We need 20 a year of the piece that joins two braces to the underside of a lunar rover's body, one on each side.

Datum: the body's underside, z = 0, at the middle of the braces' upright plane. x runs fore and aft, y inboard.
- Braces: 6 mm round rods, flattened at the end to tangs 3 mm thick and 6 mm high, with 2.2 mm eyes at x = ±10, z = -10. The tangs reach 3.5 mm past the eye; on its other side the full round begins 7.5 mm from it. The braces slope down and away at 22 degrees. They come after this piece is fixed, turning up into place from below by 13 degrees. M2 x 10 countersunk screws hold them, driven from outboard.
- Body: a 2 mm floor. M2.5 x 8 screws come down through it at x = ±6, y = 9. A round 3 mm locating hole lies at one of x = ±11.5, y = 9, and a slot along x at the other.
- The payload box starts at y = 18.
- Load: 150 N along each brace, push or pull.
- Vacuum, dust.

The braces enter from below after the bracket is fixed, so one 3.1 mm slot runs the whole length of a 30 x 10 mm block and is open underneath. Small chamfers lead the tangs in. The slot's roof is 5.5 mm above the eyes, which leaves about 1.4 mm over the sloping tangs.

The cheeks are 3.45 mm thick. The outer one has countersunk clearance holes and the inner one the M2 threads, so each screw is held on both sides of its tang and needs no nut.

The body's screws sit 9 mm inboard, so a flange 6 mm thick reaches out to them and stops at y = 13. If both braces pull, 2 x 150 x sin 22 = 112 N acts at that 9 mm lever. Between the holes about 19 mm of width is left, and the stress is about 9 MPa. Two 3 mm dowels are pressed into the flange. The one in the round hole takes the fore-and-aft push off the screws; the one in the slot only stops the bracket from turning. It is milled from 6061: a simple block with no thin walls.

CAD program (build123d, mm):

```python
"""Apex bracket. Hangs from z = 0; y = 0 is the struts' plane, and +y looks inboard."""

from build123d import *

DOWEL_D = 3
STRUT_Y = 70
CLEVIS_W = 3.1
CLEVIS_LEAD = 0.5
APEX_L, APEX_W, APEX_H, APEX_CORNER, APEX_SLOT_ROOF = 30, 10, 16.5, 3, 4.5
APEX_PIN_X, APEX_PIN_DROP = 10, 10
APEX_FLANGE, APEX_FLANGE_T, APEX_SCREW_X, APEX_SCREW_Y = 8, 6, 6, 61
APEX_DOWEL_X = 11.5
APEX_DOWEL_PRESS = 0.02
DOWN = (Align.CENTER, Align.CENTER, Align.MAX)
CLEAR = {1.6: 1.7, 2: 2.2, 2.5: 2.7, 3: 3.4, 4: 4.5}  # clearance holes
SINK_D = 4.5


def facing(at, way):
    """The place at a point whose z looks that way."""
    return Plane(origin=at, z_dir=way).location


with BuildPart() as apex:
    Box(APEX_L, APEX_W, APEX_H, align=DOWN)
    fillet(apex.edges().filter_by(Axis.Y).group_by(Axis.Z)[0], APEX_CORNER)
    with Locations((0, APEX_W / 2)):
        Box(APEX_L, APEX_FLANGE, APEX_FLANGE_T, align=(Align.CENTER, Align.MIN, Align.MAX))
    with Locations((0, 0, -APEX_SLOT_ROOF)):
        Box(APEX_L, CLEVIS_W, APEX_H, align=DOWN, mode=Mode.SUBTRACT)
    with BuildSketch(Plane.YZ):  # leads the struts in
        with Locations((0, -APEX_H)):
            RegularPolygon(CLEVIS_W / 2 + CLEVIS_LEAD, 4)
    extrude(amount=APEX_L / 2, both=True, mode=Mode.SUBTRACT)
    with Locations([(x, STRUT_Y - APEX_SCREW_Y) for x in (-APEX_SCREW_X, APEX_SCREW_X)]):
        Hole(1.25)  # M2.5
    with Locations([(x, STRUT_Y - APEX_SCREW_Y) for x in (-APEX_DOWEL_X, APEX_DOWEL_X)]):
        Hole((DOWEL_D - APEX_DOWEL_PRESS) / 2)
    with Locations([facing((x, -APEX_W / 2, -APEX_PIN_DROP), (0, -1, 0)) for x in (-APEX_PIN_X, APEX_PIN_X)]):
        CounterSinkHole(CLEAR[2] / 2, SINK_D / 2, APEX_W / 2, 90)
        Hole(1, APEX_W)  # M2

result = apex.part
```
